A screen on a short neck stands on a thin spun cap at the top of a lamp column, 1.2 m up. The cap can't carry it, so a piece beneath must bring the load to three posts.

Datum: column axis; angles from x.
- Posts: M5 threads at radius 122 mm, at −75°, 45° and 165°.
- Neck: 80 × 30 mm foot, long side along x, with M5 threads at x ±26. It is screwed on from below, through this piece and the cap.
- Cable: through a 14 mm snap bush on the axis, sold for 3 mm and 4 mm panels.
- Earth stud: 4 mm hole at (0, −30).
- Load: 80 N in any level direction, 167 mm above the top face.
- Room: flat under the cap to radius 143 mm. Warm air passes around it.
- Mass up here counts against stability.
- 200 pieces a year.

The moment is 80 N × 167 mm = 13.4 N m. Over three posts at 122 mm, the worst one takes 13,400 / (1.5 × 122) = 73 N.

Only the lines from neck to posts need metal, so the piece is a three-armed star: a hub of 48 mm radius and arms 40 mm wide. At the hub's edge an arm sees 73 × 74 = 5,400 N mm. In 4 mm S235 that is about 50 MPa, well below yield, and the thickness also suits the cable bush. The star weighs about 0.6 kg, where a full disc would weigh 2 kg, and air passes between the arms.

Arm ends are rounded about the posts and stop at 142 mm, inside the flat part of the cap. The inner corners have 10 mm radii to spread the stress. Screw holes are 5.5 mm. It is laser cut and zinc plated, since nobody sees it.

CAD program (CadQuery, mm):

```python
"""Lid plate. Lies under the cap's lid and carries the neck on to the three cap posts."""

import math
import cadquery as cq

CLEAR = {3: 3.4, 4: 4.5, 5: 5.5, 6: 6.6, 8: 9, 10: 11}  # clearance holes by thread
STUD_HOLE = 4
THIN = 1.5
PLATE = 3
THICK = 4
BAR = 5


def polar(radius, angle):
    return radius * math.cos(math.radians(angle)), radius * math.sin(math.radians(angle))


def pair(x, y):
    return [(-x, y), (x, y)]


DECK_Z = 313
SLOT_TOP = 239
DECK_UNDER = DECK_Z - PLATE
FLOOR_Z = 85
FLOOR_TOP = FLOOR_Z + THICK
TRAY_POST_L = 90
TRAY_Z = FLOOR_TOP + TRAY_POST_L
TRAY_TOP = TRAY_Z + BAR
LAMP_ANGLES = [-105 + 60 * k for k in range(6)]
RIB_ANGLES = [a + 30 for a in LAMP_ANGLES]
PILLAR_L = 60
TIE_R = 122
CAP_POSTS = [polar(TIE_R, a) for a in RIB_ANGLES[::2]]
FOOT_Z = DECK_Z + PILLAR_L
COLUMN_Z, COLUMN_H = FOOT_Z + PLATE, 806
TOP_Z = COLUMN_Z + COLUMN_H
WAY_R, WAY_HOLE = 80, 14  # the second is the hole for the cable bush
CAP_POST_L = 38
LID_Z = TOP_Z + PLATE + CAP_POST_L
LID_ARM_W = 40
LID_HUB_R = 48
NECK_SCREWS = pair(26, 0)
EARTHS = {
    "Tray": ((-92, 118), TRAY_TOP, BAR, 180),
    "Floor plate": ((-190, 95), FLOOR_TOP, THICK, 130),
    "Rear rim": (polar(256, 145), DECK_UNDER - BAR, -BAR, -35),
    "Slot ceiling": ((-112, -20), SLOT_TOP + THIN, THIN, 90),
    "Deck": ((-52, -2), DECK_Z, PLATE, 90),
    "Foot plate": ((0, -58), COLUMN_Z, PLATE, 180),
    "Top plate": (polar(WAY_R, 225), TOP_Z + PLATE, PLATE, 45),
    "Lid plate": ((0, -30), LID_Z, -THICK, -90),
}
EARTH_AT = {name: earth[0] for name, earth in EARTHS.items()}


arm = (
    cq.Workplane("XY")
    .center(TIE_R / 2, 0)
    .slot2D(TIE_R + LID_ARM_W, LID_ARM_W)
    .extrude(THICK)
)

plate = cq.Workplane("XY").circle(LID_HUB_R).extrude(THICK)
for angle in RIB_ANGLES[::2]:
    plate = plate.union(arm.rotate((0, 0, 0), (0, 0, 1), angle))

# inner corners between the hub and the arms
plate = (
    plate.edges("|Z")
    .filter(
        lambda e: abs(math.hypot(e.Center().x, e.Center().y) - LID_HUB_R) < 0.01
        and abs(e.Center().y) > 0.01
    )
    .fillet(10)
)

plate = (
    plate.faces(">Z")
    .workplane(origin=(0, 0, 0))
    .hole(WAY_HOLE)
    .pushPoints(CAP_POSTS + NECK_SCREWS)
    .hole(CLEAR[5])
    .pushPoints([EARTH_AT["Lid plate"]])
    .hole(STUD_HOLE)
)

result = plate
```
